Inside a drone's battery pack a soft lithium cell, 28 x 60 x 10 mm and 31 g, lies on the flat floor of a plastic case. It needs something between the two that keeps it from sliding and rattling.

Above the cell a latch bends down to 10.8 mm over the floor and must not press on it. The cell's long edges are rounded with a radius of 2.5 mm, so only the middle 23 mm of its underside is flat. About 0.25 mm behind one end of the cell stands a rib, 4 mm wide and 10.8 mm high, on which the latch stops. The worst load is a 1 m fall onto the pack's end: stopped within about 2 mm, that is 500 times the cell's weight, or 150 N along the floor. The cell warms up in use and must not be pierced or creased.

An assembler places it by hand, 200,000 times a year.

Double-sided foam tape fixes the cell without pressure points and evens out small unevenness in the floor. Loose glue would need curing time and could run.

The height decides the thickness. The latch leaves 10.8 mm and the cell takes 10, so 0.5 mm of tape keeps 0.3 mm free. That is enough for a new cell only. A soft lithium cell can swell by up to 10% as it ages, here 1 mm, and the latch would then press on it. Thinner tape can't make up for that. A thinner cell could, but would cost flight time. Before the pack is made, the case's designer must therefore thin the latch from below, from 1.8 mm at its root to 1 mm at its tip, and raise the rib by the same 0.8 mm, to 11.6 mm. The latch then bends as far as before, and a cell swollen to 11 mm, 11.5 mm with this tape, still clears it by 0.1 mm.

The piece is 20 x 48 mm. That stays on the flat part of the underside, with 1.5 mm to spare a side and 6 mm at each end for placing it by hand. In the fall, 150 N on about 960 mm² is 0.16 MPa of shear. A good foam tape should hold that for an instant, but it has to be tested with a warm cell. Foam also gives a little in shear, and nobody places a cell by hand to 0.25 mm, so in a fall onto the rib's end the rib could dent a cell that lies only that far from it. Tape and cell are therefore stuck down 1 mm farther away, with the cell's end about 1.25 mm from the rib and the tape's about 7.25 mm. Even if the foam shears by its own thickness, 0.5 mm, that leaves 0.75 mm for placing by hand. At the cell's other end 3.7 mm remains for its wires, before the pack's circuit board. The model shows only the tape; latch and rib belong to the case.

It is die cut from a roll. The 2 mm corner radii keep the corners from lifting when the liner is peeled off.

The model, in CadQuery:

```python
"""Cell tape."""

import cadquery as cq

TAPE, TAPE_PLAN = 0.5, (20, 48, 2)  # stuck down with one end 7.25 from the latch's rib

width, length, corner = TAPE_PLAN

tape = (
    cq.Workplane("XY")
    .box(width, length, TAPE, centered=(True, True, False))
    .edges("|Z")
    .fillet(corner)
)

result = tape
```
